The live pin in the male end of a solar connector carries 15 A from the mating socket to a diode's lead. Distances run forward from its stop seat in the plastic housing.
- Mating socket: needs a round 4.0 mm pin from 17 mm on, with its tip at 25.7 mm and an easy lead-in.
- Housing: a 4.1 mm throat from 0 to 5 mm, then a bore of 5.6 mm that soon widens to over 6 mm. The housing is screwed on over the pin last.
- The diode's lead sets the pin's position, so leave it 0.3 mm of travel each way. Beyond that the housing must stop it, both ways.
- Lead: solid tinned copper, 1.3 mm, on the axis, ending at -4.3 mm.
- A copper tube of 9.5 mm bore surrounds the rear; keep 1 mm off it.
- Plugging drags on it with up to 20 N.
- Sealed outdoor use, up to 105 °C; 200,000 yearly.

The pin is rolled from 0.46 mm CuCr1Zr strip and tinned. A solid one would take more than twice the metal, and the tube's 5.1 mm² is ample for 15 A. The narrowest part of the contact is the crimp, with 2.4 mm² or 6.2 A/mm².

The front is a plain 4.0 mm tube with its seam closed to 0.1 mm. The last 1.2 mm is nosed to 2.4 mm, so that it finds the socket.

Behind the mating length the upper half is open. Each edge there has a flat foot with a lance 1 mm wide and 9 mm long. The lances fold in the throat and spring out about 0.24 mm behind its ledge.

Lance ends and ears stand 5.6 mm apart across a 5 mm throat, which gives the 0.3 mm each way. The ears reach 3.05 mm from the axis, 1.7 mm short of the copper tube. The wings stay open until the lead is laid in from the side. They are then crimped and filled with tin-silver solder, as a crimp alone can work loose on a solid lead and run hot.

CAD program (CadQuery, mm):

```python
"""Pin contact. A round pin. Behind its mating length the upper half is open, and a flat foot on each edge carries a lance.

Y runs forward from the ears' stop face, which stands 0.3 mm behind the housing's seat when the pin is midway in its travel.
"""

from math import cos, degrees, pi, radians, sin, tan
import cadquery as cq

PIN_THROAT = (-1.2, 3.8)  # its two ends in the housing's own measure; only the 5 mm between them counts here
PIN_PLAY = 0.3  # each way: the diode places the pin, so this takes up errors in length of the plastic parts
SEAM = 0.1
STRIP = 0.46
SLIT = 0.5
LANCE_W, LANCE_L, FLARE_L, FLARE_ANGLE, FOOT_L = 1, 9, 3, 8, 1.2
PIN_LANCE_Y = PIN_THROAT[1] - PIN_THROAT[0] + 2 * PIN_PLAY  # where the lances end
PIN_D, PIN_L, TIP_D, TIP_L = 4, 26, 2.4, 1.2
PIN_LANCE_UP = 30  # degrees above the side
EAR_L, EAR_RISE, NECK_L, CRIMP_L, CRIMP_BORE = 1.5, 0.3, 3, 4, 1.22
CRIMP_D, CRIMP_W = CRIMP_BORE + 2 * STRIP, pi * (CRIMP_BORE + STRIP) - SEAM / 2


def across(y):
    """The sketch plane across the axis at y; it extrudes toward -Y."""
    return cq.Workplane("XZ", origin=(0, y, 0))


def polar(d, angle):
    return d / 2 * cos(radians(angle)), d / 2 * sin(radians(angle))


def rolled(y, d):
    """The section of a round tube with its seam on top."""
    half = degrees(pi - SEAM / (d - STRIP))
    bore = d - 2 * STRIP
    return (
        across(y)
        .moveTo(*polar(d, -half - 90))
        .threePointArc(polar(d, -90), polar(d, half - 90))
        .lineTo(*polar(bore, half - 90))
        .threePointArc(polar(bore, -90), polar(bore, -half - 90))
        .close()
    )


def both_sides(feature, up):
    """A feature drawn at +X, turned up about the axis, and its mirror image."""
    return feature.rotate((0, 0, 0), (0, 1, 0), -up).mirror("YZ", union=True)


def contact(d, length, ears_up, crimped):
    """A rolled tube with two stop ears, a neck of half its girth, and wings that are crimped onto the lead."""
    neck, tail = -EAR_L - NECK_L, -EAR_L - NECK_L - CRIMP_L
    wings, top = (CRIMP_D / 2, CRIMP_D / 2 + SEAM) if crimped else (d / 2, (STRIP - d) / 2 * cos(CRIMP_W / (d - STRIP)))
    ear = (
        cq.Workplane("XY")
        .box(STRIP, EAR_L, d / 2 + EAR_RISE, centered=False)
        .translate((d / 2 - STRIP, -EAR_L, 0))
    )

    # Neck and wings; the crimping tool, not the stamping die, steps them in to the axis
    outside = [(tail, wings), (neck, wings), (-EAR_L, d / 2)]
    opening = (
        cq.Workplane("YZ")
        .polyline([(tail, top), (neck, top), (-EAR_L, 0), (-EAR_L, d), (tail, d)])
        .close()
        .extrude(d, both=True)
    )
    seam = cq.Workplane("XY").box(SEAM / 2, -tail, d, centered=(True, False, False)).translate((0, tail, 0))
    back = (
        cq.Workplane("YZ")
        .polyline(outside + [(y, r - STRIP) for y, r in reversed(outside)])
        .close()
        .revolve(360, (0, 0), (1, 0))
        .cut(opening)
        .cut(seam)
    )

    # Tube, whose upper half begins beyond the ears
    return (
        back.union(rolled(length, d).extrude(length + EAR_L))
        .cut(across(SLIT).center(0, d / 2).rect(2 * d, d).extrude(SLIT + EAR_L))
        .union(both_sides(ear, ears_up))
    )


def lance(flat, tip):
    """It runs backward from a flat this far off the axis and flares at its end. Lances and ears clasp the housing's throat."""
    outside = [(flat + FLARE_L * tan(radians(FLARE_ANGLE)), tip), (flat, tip + FLARE_L), (flat, tip + LANCE_L)]
    return (
        cq.Workplane("XY")
        .polyline(outside + [(x - STRIP, y) for x, y in reversed(outside)])
        .close()
        .extrude(LANCE_W / 2, both=True)
    )


crimped = True

root, flat = PIN_LANCE_Y + LANCE_L, (PIN_D - LANCE_W * tan(radians(PIN_LANCE_UP / 2))) / 2
foot = (
    across(root + FOOT_L)
    .polyline([
        polar(PIN_D - 2 * STRIP, -PIN_LANCE_UP), polar(PIN_D, -PIN_LANCE_UP), (flat, -LANCE_W / 2), (flat, LANCE_W / 2),
        (flat - STRIP, LANCE_W / 2), (flat - STRIP, -LANCE_W / 2),
    ])
    .close()
    .extrude(FOOT_L)
    .union(lance(flat, PIN_LANCE_Y))
)
window = (
    across(root + FOOT_L + SLIT)
    .center(0, PIN_D / 2)
    .rect(2 * PIN_D, PIN_D)
    .extrude(LANCE_L + FOOT_L + 2 * SLIT)
)
tip = cq.Solid.makeLoft([
    rolled(PIN_L - TIP_L, PIN_D).val(),
    rolled(PIN_L, TIP_D if crimped else PIN_D).val(),
])
pin = (
    contact(PIN_D, PIN_L - TIP_L, 0, crimped)
    .cut(window)
    .union(both_sides(foot, PIN_LANCE_UP))
    .union(cq.Workplane(obj=tip))
)

result = pin
```
